The drive wheels of a robotic mower need a cover over the centre screw, to keep out mud and look finished. It must go on by thumb and come off with a screwdriver for wheel changes, several times in its life.

Take the wheel's flat seat, 65 mm across, as datum. Inside it is a bore that narrows from about 55 to 54 mm at 4.7 mm down. From 5.3 mm down it opens again to 55 mm, and the floor lies at 8.5 mm. The screw head, 9.5 mm across, rises to 3.8 mm below the seat. The wheel already has a notch for the screwdriver at its edge. Nothing may stand more than 8 mm proud of the seat. Loads are only grass, stones and vibration, outdoors. We build 20,000 a year.

Repeated snapping asks for a plastic that takes strain, so the cap is PP, injection moulded, with the snap moulded in.

A 64 mm disc covers the seat and rises 4.7 mm at its centre. A full skirt would be too stiff to pass the 54 mm neck, so only four fingers remain, each 8 to 9 mm wide and 1.1 to 1.3 mm thick. Their barbs reach 54.9 mm across, 0.45 mm a side behind the neck. Over the 5.9 mm from root to barb that strains a finger by 1.5 × 1.3 × 0.45 / 5.9² = 2.5%, which PP stands many times.

The fingers end 8.1 mm below the seat, just clear of the floor. The barb slopes on both sides: gently going in, and steeply enough coming out to hold against vibration yet yield to the screwdriver. Slides in the mould form the outside of the fingers.

The model, in CadQuery:

```python
"""Hub cap. z runs outward along the wheel's axis; the wheel's seat, the brief's datum, lies at z = -1.5."""

import math
import cadquery as cq

CAP_D = 64
CAP_SEAT_R = 27
CAP_FINGER_W, CAP_BARB, CAP_CATCH_Z, CAP_END_Z = 8, 0.45, -6.8, -9.6  # four fingers hold the hub cap


def tan(degrees):
    return math.tan(math.radians(degrees))


def rib(length, root, tip, t=2, draft=3):
    """A straight rib along x, t thick at its tip."""
    grow = 2 * abs(tip - root) * tan(draft)
    return (
        cq.Workplane("XY", origin=(0, 0, tip))
        .rect(length, t)
        .workplane(offset=root - tip)
        .rect(length + grow, t + grow)
        .loft(ruled=True)
    )


def ring(inner_d, outer_d, high, z=0):
    return cq.Workplane("XY", origin=(0, 0, z)).circle(outer_d / 2).circle(inner_d / 2).extrude(high)


r, skirt, barb = CAP_D / 2, CAP_SEAT_R - 0.1, CAP_SEAT_R + CAP_BARB
cap = (
    cq.Workplane("XZ")
    .polyline([(r, -1.5), (r - 0.03, 0), (r - 2, 1), (22, 1.8), (21, 1.2), (18, 1.4), (17, 2.2)])
    .threePointArc((8.5, 3.2 - 145 + math.sqrt(145**2 - 8.5**2)), (0, 3.2))
    .polyline(
        [
            (0, 1.2), (15, 0.3), (17, -0.6), (skirt - 1.3, -1), (skirt - 1.1, CAP_END_Z), (skirt - 0.2, CAP_END_Z),
            (barb, CAP_CATCH_Z - 1.2), (barb, CAP_CATCH_Z - 0.6), (skirt, CAP_CATCH_Z), (skirt, -1.5),
        ],
        includeCurrent=True,
    )
    .close()
    .revolve(360, (0, 0), (0, 1))
)
finger = rib(CAP_D, 0, CAP_END_Z - 1, CAP_FINGER_W, 3)
gaps = ring(40, CAP_D - 4, 10, -11.5).cut(finger).cut(finger.rotate((0, 0, 0), (0, 0, 1), 90))

result = cap.cut(gaps)
```
